Needed: 1,200 a year of the pressure barrel for a robot's counterbalance cylinder. Zero is the face on which the barrel stands in the cylinder's foot.

- Foot: seat Ø88.5, 4 mm deep.
- Head: its underside lies at 326 mm and its Ø88.5 seat ends at 342 mm. Four tie rods M10, at ±40 mm both ways from the centre, clamp head and foot onto the barrel's ends.
- Both seat floors hold an O-ring in a face groove from Ø79 to Ø86.
- Piston: lip seal and guide ring for a 70 mm bore, 260 mm of stroke, put in from the head end.
- Oil on the head side at up to 120 bar; a burst disc opens at 160 bar. Filtered air on the foot side.
- The piston must run true to the rod's guide in the head.
- Stands in a welding shop.

Pressure alone would allow a thinner wall. At 160 bar the bore sees 16 × (44.2² + 35²) / (44.2² − 35²) = 70 MPa, far below what S355 bears. The end seals decide instead: their grooves reach Ø86, and the barrel's end face must cover them.

So the stock is steel tube Ø88.9 with a 9.525 mm wall, cut to 342 mm. It clears the tie rods by 7 mm. The bore is ground to 70 mm for the piston seal.

The raw outside is not true to the bore, so both ends are ground to Ø88.47, over 6 mm at the foot and 18 mm at the head. They centre foot and head with 0.03 mm of play, which lines the piston up with the rod's guide.

At the head end a 2 mm chamfer leads the piston's seal in. It opens the mouth to Ø74, still inside the O-ring groove.

CAD program (OpenSCAD, mm):

```openscad
// Cylinder tube. z counts from the axis of the eye in the cylinder's foot: the brief's zero, the tube's foot end, lies at z = 72, and its head end at z = 414.

$fn = 192;

SNUG = 0.03;

BARREL_D = 88.9;
BARREL_BORE = 70;
BARREL_Z = [72, 414];
BARREL_SEAT_D = 88.5;  // the tube's ends are ground true to its bore, and centre foot and head
CAP_Z = [48, 76];
HEAD_Z = [398, 462];
BARREL_MOUTH_LEAD = 2;  // leads the piston's seal in
BARREL_SPIGOT_D = BARREL_SEAT_D - SNUG;
BARREL_SPIGOTS = [[BARREL_Z[0], CAP_Z[1] + 2], [HEAD_Z[0] - 2, BARREL_Z[1]]];

// A lathe profile of [diameter, z] points, turned about z.
module turn(profile) {
    rotate_extrude()
        polygon([for (p = profile) [p[0] / 2, p[1]]]);
}

turn([
    [BARREL_BORE, BARREL_Z[0]],
    // foot spigot
    [BARREL_SPIGOT_D, BARREL_SPIGOTS[0][0]],
    [BARREL_SPIGOT_D, BARREL_SPIGOTS[0][1]],
    [BARREL_D, BARREL_SPIGOTS[0][1]],
    // head spigot
    [BARREL_D, BARREL_SPIGOTS[1][0]],
    [BARREL_SPIGOT_D, BARREL_SPIGOTS[1][0]],
    [BARREL_SPIGOT_D, BARREL_SPIGOTS[1][1]],
    // mouth
    [BARREL_BORE + 2 * BARREL_MOUTH_LEAD, BARREL_Z[1]],
    [BARREL_BORE, BARREL_Z[1] - BARREL_MOUTH_LEAD]
]);
```
